The forks of a driverless stacker are hollow underneath. At each tip a photocell looks ahead for obstacles. This part closes the tip and holds that sensor.

Sizes in mm, 16 behind the fork's end, heights from the floor:

- Fork blade above: underside at 72.7, falling 4° toward the tip.
- Fork sides: inner faces 26 from the fork's centreline, closing in by 20° a side toward the tip; lower edges at 50 to 51.
- Sensor: M12 × 1 barrel, 45 long, facing forward on the centreline at a height of 62, with a lock nut 17 across flats behind.
- The sensor must stay behind the fork's end, where pallets can't strike it.
- It must be replaceable; the holder itself stays in the fork.

300 a year.

A small flat plate across the opening is enough. It is laser-cut from 6 mm S235 and welded to the blade's underside, from the front only: behind the plate, the nut's corners pass about 1 mm under the blade and leave no room for a bead.

The plate is 48 mm wide, leaving about 1 to 3 mm on each side so that it drops between the fork's sides without fitting. It is 20.5 mm high. The top meets the sloping blade, and the bottom, at 52 mm, stays just above the lower edges of the sides, so nothing hangs lower.

A 12 mm hole on the centreline takes the sensor's M12 thread, and the nut locks it from behind. The nut's corners reach 9.8 mm from the axis, and the plate extends 10 mm below it, so the nut bears fully. The 6 mm thickness gives six turns of the 1 mm thread.

Plate and sensor sit more than 10 mm behind the end of the blade, which takes the knocks.

CAD program (FreeCAD, mm):

```python
"""Fork tip. Closes the tip and holds the photocell. x is measured from the fork's centreline and z from the floor; y points forward, and the fork ends at y = 1438"""

import FreeCAD as App
import Part
from FreeCAD import Vector

Y = Vector(0, 1, 0)
FORK_L = 1150
FORK_FACE = 288
FORK_END = FORK_FACE + FORK_L
TIP_LOW = 52

TIP_Y, TIP_Z = FORK_END - 16, TIP_LOW + 10

part = Part.makeBox(48, 6, 2 * (TIP_Z - TIP_LOW) + 0.5, Vector(-24, TIP_Y - 3, TIP_LOW))
part = part.cut(Part.makeCylinder(12 / 2, 6, Vector(0, TIP_Y - 3, TIP_Z), Y))

result = part
Part.show(result)
```
